- Upper half of the clamp that holds a motor housing on a drone's arm; four per craft, 200 a year.
- Datum: motor axis meets arm axis; x outward, z up.
- Arm: carbon tube, 20 mm outside, ending at x = -54. A plastic plug lines it from x = -96, and the plug's rim, 19.6 mm across, ends at x = -52.5. A horizontal pin, 3 x 26 mm, passes through it at x = -75.
- The housing's lower clamp half spans x = -103 to -50 and is 34 to 36 mm wide. Its flat face is at z = -0.3, with M3 threads 6 mm deep at x = -91 and -58, y = ±13.5.
- A leg clamp's face stands at x = -104; the housing's wall, up to z = 3, and the motor's plate on it, up to z = 5, begin at x = -50.
- Motor thrust of 39 N acts upward at x = 0. Rain and dust.

Thrust tries to lever the housing round the tube's end, and the two screws at x = -91 hold it: about 39 x 54 / 37 = 57 N between them. That is light enough for PA12, sintered from powder with the seat down.

The cap covers 52.5 of the lower half's 53 mm and starts 0.3 mm above the axis. The 0.6 mm gap between the halves lets the screws grip the tube. Half a groove for the pin is formed in its face. An end at x = -50 would touch the housing's wall and the motor's plate, with no room for the 0.3 mm or so by which a sintered part may run over. So the cap stops 0.5 mm short of them, at x = -50.5, which still leaves 2 mm of wall beyond the bore.

It is 3.5 mm thick over the tube at the mouth and rises toward the motor, where a slope cuts its end down. The screw heads sit at z = 6.5, so 12 mm screws reach 5.2 mm into the threads. Their seats open to the side.

The model, in CadQuery:

```python
"""Pod cap."""

import cadquery as cq

MOTOR_R = 450
M3_FREE = 3.4
LEAD_IN = 0.4
ARM_D = 20
ARM_TO = 396
PLUG_RIM = 1.5
PIN_LONG = 26
PIN_SEAT = 3.1
POD_PIN_X = -75
CLAMP_GAP = 0.3
END_GAP = 0.5  # to the housing's wall and the motor's plate
SLEEVE = [(-103, 17, 13.5, -12.5), (-50, 18, 17.5, -14)]  # x, half width, top, bottom
SLEEVE_BEVEL, SLEEVE_SCREW_X, SLEEVE_SCREW_Y, SLEEVE_SEAT = 6, (-91, -58), 13.5, 6.5


def block(xs, ys, zs):
    """A box between two values on each axis."""
    size = [abs(b - a) for a, b in (xs, ys, zs)]
    return cq.Workplane("XY").box(*size).translate((sum(xs) / 2, sum(ys) / 2, sum(zs) / 2))


SLEEVE_BOLTS = [(x, s * SLEEVE_SCREW_Y) for x in SLEEVE_SCREW_X for s in (1, -1)]


def sleeve():
    """The bevelled sleeve round the tube's end, whole."""
    mouth = SLEEVE[0][0]
    sections = []
    for x, half, top, bottom in SLEEVE:
        side = [(half - SLEEVE_BEVEL, bottom), (half, bottom + SLEEVE_BEVEL - 1), (half, top - SLEEVE_BEVEL), (half - SLEEVE_BEVEL - 2, top)]
        points = side + [(-y, z) for y, z in reversed(side)]
        section = cq.Sketch().polygon(points + points[:1]).vertices().fillet(5).reset()
        sections.append(section.moved(cq.Location(cq.Vector(0, 0, x - mouth))))
    return cq.Workplane("YZ", origin=(mouth, 0, 0)).placeSketch(*sections).loft(ruled=True)


def tube_seat():
    mouth, pin = SLEEVE[0][0], PIN_LONG / 2 + 0.5
    # the pin's ends lie between the halves, and set the motor upright
    pin_seat = cq.Workplane("XZ", origin=(POD_PIN_X, 0, 0)).circle(PIN_SEAT / 2).extrude(pin, both=True)
    tube = cq.Workplane("YZ", origin=(mouth, 0, 0)).circle(ARM_D / 2).extrude(ARM_TO + PLUG_RIM - MOTOR_R - mouth)
    lead_in = cq.Solid.makeCone(ARM_D / 2 + LEAD_IN, ARM_D / 2, LEAD_IN, cq.Vector(mouth, 0, 0), cq.Vector(1, 0, 0))
    return tube.union(cq.Workplane(obj=lead_in)).union(pin_seat)


root, _, top, _ = SLEEVE[1]
cap = (
    sleeve()
    .cut(block((SLEEVE[0][0] - 1, root + 1), (-ARM_D, ARM_D), (-ARM_D, CLAMP_GAP)))
    .cut(block((root - END_GAP, root + 1), (-ARM_D, ARM_D), (0, top + 1)))
    .cut(
        cq.Workplane("XZ")
        .polyline([(root - 5, top + 1), (root, top - 6), (root + 1, top + 1)])
        .close()
        .extrude(ARM_D, both=True)
    )
    .cut(tube_seat())
    .copyWorkplane(cq.Workplane("XY", origin=(0, 0, top)))
    .pushPoints(SLEEVE_BOLTS)
    .cboreHole(M3_FREE, 2 * 3.2, top - SLEEVE_SEAT)
)
for x, y in SLEEVE_BOLTS:  # the seats open to the side
    cap = cap.cut(block((x - 3.2, x + 3.2), (y, 2 * y), (SLEEVE_SEAT, top)))

result = cap
```
